Please design the grip for the loose lid of a laboratory bath. Staff lift the lid straight up with one hand, several times a day, and set it down again.

The lid and the liner beneath it weigh about 0.5 kg, so the lift is 5 N. Together they are 2.43 mm thick where the grip stands. Two 4.5 mm holes pass through both, 88 mm apart and symmetrical about the lid's centre. The top of the lid is the datum and is flat. The underside can be reached with a screwdriver while the lid is off.

Four fingers, about 75 mm across and 20 mm thick, must pass under the grip. No screw head should show on top.

The bath runs from -20 to +120 °C, and water or glycol will drip on the part. Yearly need: 1,500.

A 5 N lift asks little of the metal, so the fingers, the screw threads and the lid's heat set the sizes. The handle is one 7.94 mm rod of 304, bent twice into a bow and powder-coated grey, with a silicone tube as its grip.

- **Opening:** the legs stand 88 mm apart to suit the holes, which leaves 88 - 12 = 76 mm between them with the 12 mm tube on. The rod's centreline is 40 mm above the lid, leaving 40 - 6 = 34 mm beneath the tube for fingers.
- **Rod diameter:** each leg is tapped M4 from below. The rod leaves almost 2 mm of metal round the thread.
- **Thread depth:** an M4 × 8 screw loses 2.43 mm in lid and liner and engages 5.6 mm. The thread is 8 mm deep, so the screw clamps before it bottoms.
- **Bends:** the 12 mm centreline radius is about 1.5 diameters. It leaves 28 mm of straight leg, so the 11 mm drilling ends before the bend.
- **Heat:** a bare bow with its centreline at 28 mm is too hot to hold over a hot bath. With the lid at 100 °C such a rod settles at about 65 °C in the middle and 70 °C at the bends, while metal at 55 °C can burn skin in ten seconds, and a thin powder coat hardly helps. The fingers also pass only 4 mm above the hot lid. At 40 mm they clear it by 34 - 20 = 14 mm, and the longer rod settles at about 57 °C in the middle and 63 °C at the bends. That is still too warm for bare metal, so a silicone tube of 8 mm bore, 2 mm wall and 150 mm length is slipped over the rod before the handle is screwed on. Silicone gives its heat to the skin far more slowly than steel. The rod is 158 mm long along its centreline, so only 4 mm at each foot stays bare.

With the screws coming from below, the top stays smooth.

The model, in CadQuery:

```python
"""Lid handle."""

import cadquery as cq

BOW_SPAN, BOW_H, BOW_D, BOW_R = 88, 40, 7.938, 12  # the height keeps fingers off the hot lid
BOW_FEET = [(-BOW_SPAN / 2, 0), (BOW_SPAN / 2, 0)]
BOW_TAP, BOW_DRILL = 8, 11

path = (
    cq.Workplane("XZ")
    .moveTo(-BOW_SPAN / 2, 0)
    .lineTo(-BOW_SPAN / 2, BOW_H - BOW_R)
    .tangentArcPoint((-BOW_SPAN / 2 + BOW_R, BOW_H), relative=False)
    .lineTo(BOW_SPAN / 2 - BOW_R, BOW_H)
    .tangentArcPoint((BOW_SPAN / 2, BOW_H - BOW_R), relative=False)
    .lineTo(BOW_SPAN / 2, 0)
)

# A bought silicone tube, bore 8, wall 2, length 150, is slipped over the finished rod
bow = cq.Workplane("XY").moveTo(*BOW_FEET[0]).circle(BOW_D / 2).sweep(path)
bow = bow.cut(cq.Workplane("XY").pushPoints(BOW_FEET).circle(4 / 2).extrude(BOW_TAP))  # M4
bow = bow.cut(cq.Workplane("XY").pushPoints(BOW_FEET).circle(3.3 / 2).extrude(BOW_DRILL))

result = bow
```
